The drive sprocket of a small tracked vehicle overhangs a thin hull wall, and the wall needs backing there. All sizes are from the sprocket's axis, forward and up.

- Side plate: 2.3 mm steel. The part lies on its inner face.
- Bearing housing: its 76 mm body passes through. The side plate's hole round it is 84 mm wide and holds a 76 × 3 mm O-ring, which the flange squeezes against the part's face to keep water out. Its flange, outside, has four M8 screws on a 100 mm circle, at 45°; they reach 8.7 mm past the side plate's inner face.
- Front sheet, 1.9 mm thick, welded to the side plate: its outside runs from (−35, −145) to (74, −82) and up to (87, 27).
- Cover frame, 2.3 mm thick, lowered in later: its top passes through (−110, 145) and falls 31° forward.
- A 20 mm tie tube from the other side ends on the part at (−25, 75).

The track pulls with up to 1.8 kN, 90 mm outboard of the side plate's inner face. Wet, muddy use; 240 a year, two a vehicle.

The pull tilts the housing with 1.8 kN × 90 mm = 162 Nm. Across screw rows 71 mm apart that is 2.3 kN a pair. The side plate alone would flex and has no depth for threads.

I laser-cut a plate from 7.9 mm S235, which holds six turns of M8 and uses nearly the whole reach of the screws. The four holes are drilled and tapped after cutting.

The outline, about 141 × 210 mm, follows the front corner of the hull. Its lower and front edges meet the inside of the front sheet, so welds there carry the tilt into two more walls. The top edge stays 1 mm under the cover frame, which must still drop in. On a plain edge the seal weld would stop it: a 3 mm fillet is still 2 mm wide at the frame's underside, and the frame leaves only 0.8 mm beside the side plate. So the top edge has a 3 mm bevel at 45°, milled after cutting, on the face that lies on the side plate; the weld fills it and is ground flush before the frame goes in. Left and right parts are bevelled on opposite faces, and the program draws the left one. With both faces bevelled one part would fit either side, but the tie tube's weld would have less than 0.5 mm of flat above it. The rear corner is cut away where nothing is bolted. The bore is 76.3 mm, for a free fit round the housing, and the corners have a 5 mm radius so that the seal weld can run round them.

CAD program (FreeCAD, mm):

```python
"""Bearing doubler. Seal-welded to the side plate, and along its lower and front edges to the front sheet, which takes the sprocket's tilt.

x is forward and y is up; the sprocket's axis is at (910, 250).
This is the left part, with z = 0 on the side plate; the right one is bevelled on the other face.
"""

import math
import FreeCAD as App
import Part
from FreeCAD import Vector


def sin(degrees):
    return math.sin(math.radians(degrees))


def cos(degrees):
    return math.cos(math.radians(degrees))


def circle(diameter, count, start=0):
    return [(diameter / 2 * cos(start + 360 * k / count), diameter / 2 * sin(start + 360 * k / count)) for k in range(count)]


SHEET = 1.9
WALL = 2.28
STOUT = 3.04
THICK = 7.94
BEVEL = 3  # along the top edge, for a seal weld that is ground flush
RIVET_HEAD = 1.5
DECK_L = 800
DECK_Z = 400
NOSE_ANGLE, SLOPE_L, CHIN = 31, 230, (984, 168)
BELLY_Z, BELLY_L = 105, 875
GASKET_GAP = RIVET_HEAD
UNDER_DECK = DECK_Z - STOUT
RIM_Z = UNDER_DECK - GASKET_GAP


def on_slope(along, below=0):
    return (DECK_L + along * cos(NOSE_ANGLE) - below * sin(NOSE_ANGLE),
            RIM_Z - along * sin(NOSE_ANGLE) - below * cos(NOSE_ANGLE))


HULL_LINE = [(0, RIM_Z), (0, BELLY_Z), (BELLY_L, BELLY_Z), CHIN, on_slope(SLOPE_L)]
SPROCKET = (910, 250)
HOUSING_D = 76
FLANGE_D = 116
FLANGE_HOLES = circle(100, 4, 45)


def holes(points, diameter):
    return [Part.makeCylinder(diameter / 2, THICK, Vector(SPROCKET[0] + x, SPROCKET[1] + y, 0)) for x, y in points]


def polygon(points):
    return Part.Face(Part.makePolygon(points + points[:1]))


chin = Vector(*CHIN, 0)
inside = [chin + (Vector(*end, 0) - chin).normalize() * reach for end, reach in ((HULL_LINE[2], 70), (HULL_LINE[4], 96))]
back, top = SPROCKET[0] - FLANGE_D / 2 - 2, WALL + 1

plate = polygon([
    inside[0],
    chin,
    inside[1],
    Vector(*on_slope(195, top - SHEET), 0),
    Vector(*on_slope(80, top - SHEET), 0),
    Vector(back, SPROCKET[1] - 24, 0),
]).makeOffset2D(-SHEET, join=2)
part = plate.extrude(Vector(0, 0, THICK))
part = part.makeFillet(5, [e for e in part.Edges if e.BoundBox.ZLength > THICK / 2])
part = part.cut(holes([(0, 0)], HOUSING_D + 0.3) + holes(FLANGE_HOLES, 8))

# z into the plate, depth down from its top edge
bevel = polygon([
    Vector(*on_slope(0, top + depth), z)
    for z, depth in ((-BEVEL, -BEVEL), (2 * BEVEL, -BEVEL), (-BEVEL, 2 * BEVEL))
]).extrude(Vector(cos(NOSE_ANGLE), -sin(NOSE_ANGLE), 0) * SLOPE_L)

result = part.cut(bevel)
Part.show(result)
```
